Please design the outer skin of the feed drive. It also locates the ball body and carries a tray. Datum: feed shaft axis at the chassis plate's top face, x rearward.

The chassis (x -73 to 60, y ±51, 2 thick) passes 3.5 mm thread-forming screws upward at x -66.5 and -33, y ±44. Steel sleeves, 6 across and 34 tall, stand at x -66.5 and -45.5, y 0, and take the ball body's bolt load. The body's foot (x -72.6 to -25.5, y ±22) rests at 31.5; above 44 its back is at x -25.5. Its fork reaches down to a cam whose top is at 25.5; on the way it swings between x -37 and -22, and its 12 mm wide end must pass. A gear case on the chassis takes up x -25 to 56 and y -44 to 30, to a height of 17. A motor at (37, -28) reaches up to 59 and needs air.

The tray stands at 101, with a 15.5 mm spigot on the axis and 2.9 mm screws at (18, 10) and (-5, 21). Fingers need the space beyond y 72 for a knob. 20,000 a year.

The ball body needs a seat at 31.5 and the tray one at 101, so the shape is a low band with a tower on its rear part. It is visible and only lightly loaded, since the sleeves take the bolts. I mould it in yellow ABS with 2.5 mm walls and 1° of draft, open at the bottom so that one core forms the inside.

Two low rails carry the body's foot, and cheeks beside it, with 0.2 mm of play, keep it straight. The sleeves pass through bosses bored 6.12 mm. A window of 17.6 x 14 mm lets the fork down to the cam.

Fourteen slots, 1.2 mm wide and 28 mm tall, open the wall beside the motor; they cost the tool's only slide. The chassis screws enter four long bosses from below, out of sight. The roof has two bosses for the tray's screws and a 15.7 mm hole that centres it on the shaft. At 54 mm half width the housing stays well clear of the knob.

The model, in CadQuery:

```python
"""Drive housing, drawn at its place in the machine: the brief's datum lies at (60, 0, 155)."""

from math import radians, tan
import cadquery as cq

WALL, THIN, RIB = 2.5, 2, 1.6  # moulded walls and ribs
DRAFT, SLIGHT = 1, 0.6  # degrees, on walls and on ribs and bores
FIT, PLAY, GAP = 0.12, 0.2, 0.3  # a moulding on steel; a moulding on a moulding; room between neighbours
LEAD_IN = 0.4
PILOT = {2.2: 1.8, 2.9: 2.4, 3.5: 2.9}
BOSS = {2.2: 5.2, 2.9: 6.4, 3.5: 7.4}


def inset(area, by):
    x0, x1, y0, y1 = area
    return x0 + by, x1 - by, y0 + by, y1 - by


def grid(xs, ys):
    return [(x, y) for x in xs for y in ys]


def lean(depth, draft=SLIGHT):
    return abs(depth) * tan(radians(draft))


BAND, HOUSING_Z, STEP_Z, HOUSING_TOP = (-16, 123, -54, 54), 152, 185.5, 256
TOWER_HALF, TOWER_FRONT, HOUSING_R, HOUSING_EDGE, COVE_R = 52.6, (37.2, 46), 5, 3, 6
VENTS, VENT_X, VENT_PITCH, VENT_W, VENT_Z = 14, 67, 3, 1.2, (186.5, 214.5)
CHASSIS_T = 2
CHASSIS_Z = 153
FLOOR_Z = CHASSIS_Z + CHASSIS_T
HOUSING_SCREWS, BOLTS = grid([-6.5, 27], [-44, 44]), grid([-6.5, 14.5], [0])
SLEEVE_D = 6
HOUSING_RIBS_Y = (-36, 36)
FORK_WINDOW = (21, 38.6, -7, 7)
FEED_AT = (60, 0)
CASE = (35, 116, -44, 30)
BODY = (-36.5, 34.5, 199, 284)
PEDESTAL, PEDESTAL_HALF = (-12.6, BODY[1], 186.5, 204), 22
TRAY_TUBE = 17.5
TRAY_SCREWS = [(18, 10), (-5, 21)]


def block(area, z0, z1, r=0, draft=DRAFT):
    """A block from level z0 to level z1; it narrows toward z1 by the draft."""
    x0, x1, y0, y1 = area
    plane = cq.Plane(((x0 + x1) / 2, (y0 + y1) / 2, z0), (1, 0, 0), (0, 0, 1 if z1 > z0 else -1))
    outline = cq.Sketch().rect(x1 - x0, y1 - y0)
    if r:
        outline = outline.vertices().fillet(r).reset()
    return cq.Workplane(plane).placeSketch(outline).extrude(abs(z1 - z0), taper=draft)


def boss(places, d, z0, z1, draft=SLIGHT):
    """Round bosses of diameter d at z0, which narrow toward z1."""
    low, high = (d / 2, d / 2 - lean(z1 - z0, draft))[:: 1 if z1 > z0 else -1]
    cone = cq.Solid.makeCone(low, high, abs(z1 - z0))
    return (
        cq.Workplane(origin=(0, 0, min(z0, z1)))
        .pushPoints(places)
        .eachpoint(lambda loc: cone.moved(loc), True)
    )


def pilot(body, places, screw, z0, z1, lead=LEAD_IN):
    """Cored holes for thread-forming screws that enter at z0, with a lead-in there."""
    d = PILOT[screw]
    return body.cut(boss(places, d, z0, z1)).cut(
        boss(places, d + 2 * lead, z0, z0 + (lead if z1 > z0 else -lead), 45)
    )


def vent_slots():
    inner = TOWER_HALF - WALL - lean(VENT_Z[1] - HOUSING_Z, DRAFT) - GAP
    return (
        cq.Workplane(origin=(0, -inner - 3 * WALL, VENT_Z[0]))
        .pushPoints([(VENT_X + k * VENT_PITCH, 0) for k in range(VENTS)])
        .box(VENT_W, 3 * WALL, VENT_Z[1] - VENT_Z[0], centered=(True, False, False))
    )


def housing_form(by):
    """The housing's skin, drawn in by that much: a low band with a tower on its rear part."""
    top, ledge, rear = HOUSING_TOP - by, STEP_Z - by - GAP, BAND[1] - 0.4
    r, edge = HOUSING_R - by, max(HOUSING_EDGE - by, 1)
    side = [
        (0, HOUSING_Z),
        (rear + 1, HOUSING_Z),
        (rear + 1, top),
        (TOWER_FRONT[1] + by, top),
        (TOWER_FRONT[0] + by, ledge),
        (0, ledge),
    ]
    form = (
        cq.Workplane("XZ")
        .polyline(side)
        .close()
        .extrude(BAND[3], both=True)
        .edges(cq.selectors.NearestToPointSelector((TOWER_FRONT[0] + by, 0, ledge)))
        .fillet(COVE_R + by)
        .intersect(block(inset((BAND[0], rear, -TOWER_HALF, TOWER_HALF), by), HOUSING_Z, top + 1))
    )
    form = (
        form.edges()
        .filter(lambda e: STEP_Z - 5 <= e.Center().z <= top - 1 and abs(e.Center().y) > 1)
        .fillet(r)
        .faces(">Z")
        .edges()
        .fillet(edge)
    )
    band = block(inset(BAND, by), HOUSING_Z, STEP_Z - by, r=r).faces(">Z").edges().fillet(edge * 2 / 3)
    return form.union(band)


def tray_places():
    return [(FEED_AT[0] + x, FEED_AT[1] + y) for x, y in TRAY_SCREWS]


under, roof = STEP_Z - WALL, HOUSING_TOP - WALL

housing = housing_form(0)
for side in (-1, 1):  # rails under the ball body, and cheeks that locate it
    y = side * (PEDESTAL_HALF - 3)
    housing = housing.union(
        block((PEDESTAL[0] + 2, PEDESTAL[1] - 4, y - 1, y + 1), STEP_Z, PEDESTAL[2] + lean(abs(y) - 1))
    )
    y = side * (PEDESTAL_HALF + PLAY + THIN / 2)
    housing = housing.union(
        block((PEDESTAL[0] - 0.5, TOWER_FRONT[0] + 2.3, y - THIN / 2, y + THIN / 2), STEP_Z - 1, BODY[2] - GAP)
    )

# the room inside, less its bosses and ribs
room = (
    housing_form(WALL)
    .cut(boss(HOUSING_SCREWS, BOSS[3.5], FLOOR_Z, under, -SLIGHT))
    .cut(boss(BOLTS, SLEEVE_D + 2 * RIB, FLOOR_Z, under, -SLIGHT))
    .cut(boss(tray_places(), BOSS[2.9], roof, roof - 7))
)
for y in HOUSING_RIBS_Y:
    room = room.cut(block((CASE[1] - 0.5, BAND[1], y - 1.6, y + 1.6), roof, FLOOR_Z, draft=SLIGHT))
housing = housing.cut(room)

housing = housing.union(boss(BOLTS, SLEEVE_D + 2 * THIN, STEP_Z, PEDESTAL[2]))
housing = housing.cut(boss(BOLTS, SLEEVE_D + FIT, FLOOR_Z, PEDESTAL[2], -SLIGHT))
housing = pilot(housing, HOUSING_SCREWS, 3.5, FLOOR_Z, under)
housing = pilot(housing, tray_places(), 2.9, HOUSING_TOP, roof - 7)
housing = (
    housing.cut(cq.Workplane(origin=(*FEED_AT, roof)).circle((TRAY_TUBE - 2 + PLAY) / 2).extrude(WALL))
    .cut(block(FORK_WINDOW, under - 1, PEDESTAL[2] + 10, r=1.5, draft=0))
    .cut(vent_slots())
)

result = housing
```
